This hub passes a holding brake's torque, up to 17 N m, from a friction disc to a motor shaft while the disc slides a few tenths of a millimetre along it. It slips onto a 24.98 mm seat against a 32 mm shoulder, the datum, and a circlip holds it at 16 mm; a 6 mm wide key, 14 mm long with round ends and centred at 8 mm, reaches a 15 mm radius. The disc, 4 mm of brittle resin-bonded lining whose bore will be shaped to match, lies from 5.3 to 9.3 mm and comes on blind from the circlip's side; brake parts that don't turn leave a 57 mm bore round the hub up to 14 mm and 56 mm beyond, and 20,000 hubs are made a year.

Teeth, keyway and boss all run along one axis, so the hub is pressed from iron powder and sintered. Only the 25 mm bore is ground.

The lining is the weak partner, so I spread the load over many teeth far out: eighteen, from 50 to 55 mm diameter. At the 26 mm mean radius 17 N m is 650 N, or 36 N a tooth. The tips clear the brake parts round them by 1 mm a side.

The teeth are 11 mm long, 1.7 mm past the disc's far face, and their last millimetre is bevelled so that the disc finds its way on blind. Beyond them a 38 mm boss fills the length to the circlip.

The key carries 17 / 0.0125 = 1,360 N on about 20 mm² of flank, near 70 MPa. Above the keyway 3.7 mm of boss remains.

The part in CadQuery (millimetres):

```python
"""Brake hub."""

import cadquery as cq

HUB_L = 16
HUB_BORE = 25
HUB_TEETH_L = 11
HUB_BOSS_D = 38
SPLINE_TEETH = 18
SPLINE_ROOT = 50
SPLINE_TIP = 55
SPLINE_LEAD = 1
HUB_KEY, HUB_KEYWAY = (14, 6, 6), (3.5, 2.8)  # DIN 6885 A; depth in the shaft and in the hub


def spline(length, grow=0.0):
    """The hub's teeth; the disc's bore is the same, grown by the play."""
    root, tip = SPLINE_ROOT / 2 + grow, SPLINE_TIP / 2 + grow
    tooth = (
        cq.Workplane("XY")
        .polyline([(root - 1, -2.9 - grow), (tip, -1.7 - grow * 0.7), (tip, 1.7 + grow * 0.7), (root - 1, 2.9 + grow)])
        .close()
        .extrude(length)
        .val()
    )
    return (
        cq.Workplane("XY")
        .circle(root)
        .extrude(length)
        .polarArray(0, 0, 360, SPLINE_TEETH)
        .eachpoint(lambda loc: tooth.moved(loc), combine=True)
        .edges("|Z")
        .fillet(0.6)
    )


def hub_bore(d=HUB_BORE):
    depth = HUB_BORE / 2 + HUB_KEYWAY[1]
    keyway = (
        cq.Workplane("XY")
        .center(0, -depth / 2)
        .rect(HUB_KEY[1] + 0.04, depth)
        .extrude(HUB_L)
        .edges("|Z")
        .fillet(0.25)
    )
    return cq.Workplane("XY").circle(d / 2).extrude(HUB_L).union(keyway)


def spline_lead():
    """The room that bevels the teeth where the disc comes on; it ends in a land for the punch."""
    root, land, low = SPLINE_ROOT / 2 + 0.5, SPLINE_TIP / 2 - 0.3, HUB_TEETH_L - SPLINE_LEAD
    return (
        cq.Workplane("XZ")
        .polyline([(root, HUB_TEETH_L), (land, low), (SPLINE_TIP, low), (SPLINE_TIP, HUB_TEETH_L)])
        .close()
        .revolve(360, (0, 0, 0), (0, 1, 0))
    )


hub = (
    spline(HUB_TEETH_L)
    .cut(spline_lead())
    .union(cq.Workplane("XY").circle(HUB_BOSS_D / 2).extrude(HUB_L))
    .cut(hub_bore())
)

result = hub
```
